The handlebar of an exercise bike slides fore and aft on a track and is clamped by one bolt. This is the piece that sits on the track.

Datum: the bolt's axis at the zero setting; x forward.
- Track: 15 high, 45 wide at the base, with flanks leaning in 15 degrees from 1 mm above the base. It runs from x = -118 to 79.
- Bolt: M8 carriage bolt standing in the track, with an 8 mm square neck 5 long and a 20 mm head on top of this piece. About 1.9 kN.
- Travel: 35 back, 40 forward, stopped by the bolt.
- Two upright plates, 21 apart and 110 long, are welded on top, centred on x = 0. Ribs 10 thick straddle the piece just beyond their ends.
- Load: 400 N down on a grip 215 mm to one side.
- Sweat; 3,000 a year.

A flat foot would rely on friction under one bolt, so this one wedges. It is 5 mm S235 sheet with both sides bent down 75 degrees to match the flanks. It stands 4 mm clear of the track's top, so all the clamping force goes to the flanks: 1.9 kN in the bolt presses each with up to 1,900 / (2 × sin 15°) = 3.7 kN. The flanges end 1.3 mm above the track's base.

The slot is 8.5 wide, so the square neck cannot turn, and its round ends stop the neck after 75 mm. It ends before the ribs, which tie the flanges where the sheet is whole. The length of 154 mm carries both ribs.

The blank is cut by laser and bent. The slot is milled afterwards, because it lies inside the bending die's opening and would be pulled out of shape. Powder coat follows welding.

The part in FreeCAD (millimetres):

```python
"""Bar foot."""

import FreeCAD as App
import Part
from FreeCAD import Vector
from math import cos, radians, sin, sqrt, tan

BOLT_SQUARE = 8.5
TRACK_W = 45
TRACK_H = 15
TRACK_LAND = 1
TRACK_BEVEL = 15
REACH = (-35, 40)  # the clamp bolt stands in the track, and the foot's slot runs on its square neck
FOOT_SLOT = REACH[1] - REACH[0] + 8 - sqrt(BOLT_SQUARE ** 2 - 8 ** 2)  # between the centres of its round ends, which stop the neck's corners
FOOT_T, FOOT_X, FOOT_FLANGE = 5, (-75, 79), 14.5
FOOT_GAP = 4
TRACK_TOP = TRACK_W / 2 - (TRACK_H - TRACK_LAND) * tan(radians(TRACK_BEVEL))
FOOT_HALF = TRACK_TOP - FOOT_GAP * tan(radians(TRACK_BEVEL)) - FOOT_T * tan(radians(45 - TRACK_BEVEL / 2))


def bend_point(radius, angle):
    return Vector(
        FOOT_X[0],
        FOOT_HALF + radius * cos(radians(angle)),
        -FOOT_T + radius * sin(radians(angle)),
    )


# half of the bent section, with an inner bend radius of FOOT_T
bend_middle = (90 + TRACK_BEVEL) / 2
outer = [bend_point(2 * FOOT_T, a) for a in (90, bend_middle, TRACK_BEVEL)]
inner = [bend_point(FOOT_T, a) for a in (TRACK_BEVEL, bend_middle, 90)]
flange = Vector(0, sin(radians(TRACK_BEVEL)), -cos(radians(TRACK_BEVEL))) * FOOT_FLANGE
top = Vector(FOOT_X[0], 0, FOOT_T)
bottom = Vector(FOOT_X[0], 0, 0)
section = Part.Wire([
    Part.LineSegment(top, outer[0]).toShape(),
    Part.Arc(*outer).toShape(),
    Part.LineSegment(outer[2], outer[2] + flange).toShape(),
    Part.LineSegment(outer[2] + flange, inner[0] + flange).toShape(),
    Part.LineSegment(inner[0] + flange, inner[0]).toShape(),
    Part.Arc(*inner).toShape(),
    Part.LineSegment(inner[2], bottom).toShape(),
    Part.LineSegment(bottom, top).toShape(),
])
half = Part.Face(section).extrude(Vector(FOOT_X[1] - FOOT_X[0], 0, 0))

# both flanges, with the sheet's corners rounded
foot = half.fuse(half.mirror(Vector(0, 0, 0), Vector(0, 1, 0))).removeSplitter()
foot = foot.makeFillet(3, [e for e in foot.Edges if abs(e.Length - FOOT_T) < 1e-4])

slot_x = -sum(REACH) / 2
x0, x1 = slot_x - FOOT_SLOT / 2, slot_x + FOOT_SLOT / 2
r = BOLT_SQUARE / 2
foot_slot = Part.Face(Part.Wire([
    Part.LineSegment(Vector(x0, -r, 0), Vector(x1, -r, 0)).toShape(),
    Part.Arc(Vector(x1, -r, 0), Vector(x1 + r, 0, 0), Vector(x1, r, 0)).toShape(),
    Part.LineSegment(Vector(x1, r, 0), Vector(x0, r, 0)).toShape(),
    Part.Arc(Vector(x0, r, 0), Vector(x0 - r, 0, 0), Vector(x0, -r, 0)).toShape(),
])).extrude(Vector(0, 0, FOOT_T))

result = foot.cut(foot_slot)
Part.show(result)
```
